- Thrust washer behind a side gear in a car's bevel differential. It keeps the gear's back from wearing into its seat.
- Side gear: case-hardened; flat back 61.6 mm across, round a hub of 37.9 mm with a 0.5 mm root radius.
- Seat: flat, at least 63 mm across, with a chamfered bore that opens to 39.6 mm. One seat is ductile iron, the other case-hardened steel.
- Space between gear and seat: 1.08 mm, including the running play.
- Load: each side gear passes 2,250 N m at a mean tooth radius of 28 mm, with a pressure angle of 25° and a pitch cone of 54.5°.
- Motion: slow sliding, only while the two road wheels turn at different speeds.
- Lubrication: splash oil near 100 °C; starts from -40 °C.
- Two a differential, 300,000 a year.

The gear pushes back with 2,250/0.028 x tan 25° x sin 54.5° = 30 kN. I spread that over nearly the whole back of the gear: the washer is 60 mm outside and 39 mm inside, and its flat faces start at 40.2 mm, which gives about 1,530 mm² and 20 MPa.

When centred, the 39 mm bore clears the radius at the hub's root by barely 0.05 mm. At 1 mm thick it leaves 0.08 mm of play.

Nothing centres the washer, though: it can drop 0.5 mm toward the hub, and a square edge would then ride up on the radius and tilt it. So the bore's edge is bevelled on both faces, 0.6 mm wide and 0.35 mm high. A dropped washer stops practically at the hub's wall, and its flat face starts 0.6 mm out, beyond the 0.5 mm radius, so it lies flat. It fits either way round, and a land of 0.3 mm remains in the bore.

Hardened spring steel suits a thin, flat part that slides against a hardened gear. The strip is stamped soft, so that one die can coin the bevels as well as pierce and blank, which pays at 300,000 a year. The washers are then hardened, tempered flat between plates, and tumbled to remove burrs that would score the gear.

Sliding is slow and begins under load, so oil has to be there already. Eight 2 mm holes midway across the face hold some and pass it from one side to the other. A phosphate layer of 5 µm keeps an oil film on the steel.

The part in build123d (millimetres):

```python
"""Side washer."""

import math
from functools import cache
from build123d import *

def polar(radius, angle, about=(0, 0)):
    return about[0] + radius * math.cos(math.radians(angle)), about[1] + radius * math.sin(math.radians(angle))


def circle_of(radius, count, first=0, about=(0, 0)):
    return [polar(radius, first + 360 * k / count, about) for k in range(count)]


AXIS = (0, 0)
HARD_ROOT = 0.5
THRUST_WASHER = 1
SIDE_HUB_D = 38
SIDE_WASHER_D = 60
BORE_BEVEL, BEVEL_SLOPE = 0.6, 60  # width, and degrees from the axis, which make it 0.35 high


def disc(radius, at=AXIS):
    return Face(Wire.make_circle(radius, Plane(origin=(*at, 0))))


def prism(face, foot, tip, draft=0, edge=0, true_at=None):
    """A face drawn from level foot to level tip. It narrows toward the tip by draft, where its edge may be rounded,
    and has the face's size at the tip, or at level true_at."""
    way = Vector(0, 0, math.copysign(1, tip - foot))
    solid = Solid.extrude(face.translate((0, 0, foot)), (0, 0, tip - foot))
    if draft:
        sides = solid.faces().filter_by(Plane.XY, reverse=True)
        solid = solid.draft(sides, Plane((0, 0, tip if true_at is None else true_at), z_dir=way), draft)
    if edge:
        solid = solid.fillet(edge, solid.faces().filter_by(Plane.XY).sort_by(Axis((0, 0, 0), way))[-1].edges())
    return solid


def listed(*items):
    return [one for item in items for one in (item if isinstance(item, list) else [item])]


def pocket(faces, mouth, floor, draft=0, edge=0, on=Plane.XY):
    """Pockets that have the faces' size at their mouth."""
    return [prism(face, mouth, floor, draft, edge, true_at=mouth).move(on.location) for face in listed(faces)]


def holes(places, diameter, mouth, floor, on=Plane.XY):
    return pocket([disc(diameter / 2, place) for place in places], mouth, floor, on=on)


def cut(*features):
    add(listed(*features), mode=Mode.SUBTRACT)


@cache
def make_ring(inside, outside, width):
    with BuildPart() as ring:
        with BuildSketch():
            Circle(outside / 2)
            Circle(inside / 2, mode=Mode.SUBTRACT)
        extrude(amount=width)
    return ring.part


@cache
def make_thrust_washer(inside, outside, oil_holes, bevel=0):
    """The bevel, on both edges of the bore, clears the radius at the root of a hub."""
    with BuildPart() as washer:
        add(make_ring(inside, outside, THRUST_WASHER))
        cut(holes(circle_of((inside + outside) / 4, oil_holes), 2, 0, THRUST_WASHER))
        if bevel:
            mouth = disc(inside / 2 + bevel)
            cut(pocket(mouth, 0, THRUST_WASHER, BEVEL_SLOPE), pocket(mouth, THRUST_WASHER, 0, BEVEL_SLOPE))
    return washer.part


result = make_thrust_washer(SIDE_HUB_D + 2 * HARD_ROOT, SIDE_WASHER_D, 8, BORE_BEVEL)
```
